A sensor bar, bent from 2 mm 5052 aluminium, sits across each end of an outdoor robot, and four hundred of these parts a year tie such bars to the robot's body, two to a bar. Lengths run forward from the robot's middle, heights from the floor. The body's upright side wall ends at 358 and offers two M4 nuts, at 328 and 346, both 187 high. The inner face of the bar's front lies at 386, and the bar is open inside from 154 to 203 high. A sensor lead, 2.5 mm thick, must cross the part between the wall's end and the bar's front. Bar and sensors weigh 0.3 kg; a 10 g jolt on a kerb puts 15 N on each part. Below 165 a bumper arm slides past.

Everything lies in one upright plane, so a flat strip will do. It is lasered from 2 mm 5052, the bar's own sheet, so that it welds to the bar without a mismatch in thickness or alloy.

The strip runs from 320 to 386, where its front edge butts on the bar's inner face for the weld. It is 22 mm high, from 176 to 198, and so stays 11 mm above the sliding arm. Two 4.5 mm holes take the M4 screws; with two, the bar can't swivel. A 6 mm hole at 363 passes the lead in a grommet and clears the wall's end by 2 mm.

The jolt's 15 N acts 40 mm ahead of the front screw: 600 N mm on a section of 22 x 2 mm less the hole, about 4 MPa. The edges are tumbled before welding and coating.

The part in FreeCAD (millimetres):

```python
"""Bar ear. Flat, in x and height."""

import FreeCAD as App
import Part
from FreeCAD import Vector

CLEAR = {3: 3.4, 4: 4.5, 5: 5.5, 6: 6.6, 8: 9, 10: 11}
SHEET = 2
BAR_X = 388
BAR_EAR, BAR_SCREWS, EAR_WAY, EAR_HOLE = (320, 176, 198), [(328, 187), (346, 187)], (363, 187), 6  # the ears' rear end, bottom and top; the sensors' lead

back, low, high = BAR_EAR
ear = Part.makeBox(BAR_X - SHEET - back, high - low, SHEET, Vector(back, low, 0))
ear = ear.makeFillet(1, [e for e in ear.Edges if e.BoundBox.ZLength > SHEET / 2])
for d, places in ((CLEAR[4], BAR_SCREWS), (EAR_HOLE, [EAR_WAY])):
    for x, y in places:
        ear = ear.cut(Part.makeCylinder(d / 2, SHEET + 2, Vector(x, y, -1)))

result = ear
Part.show(result)
```
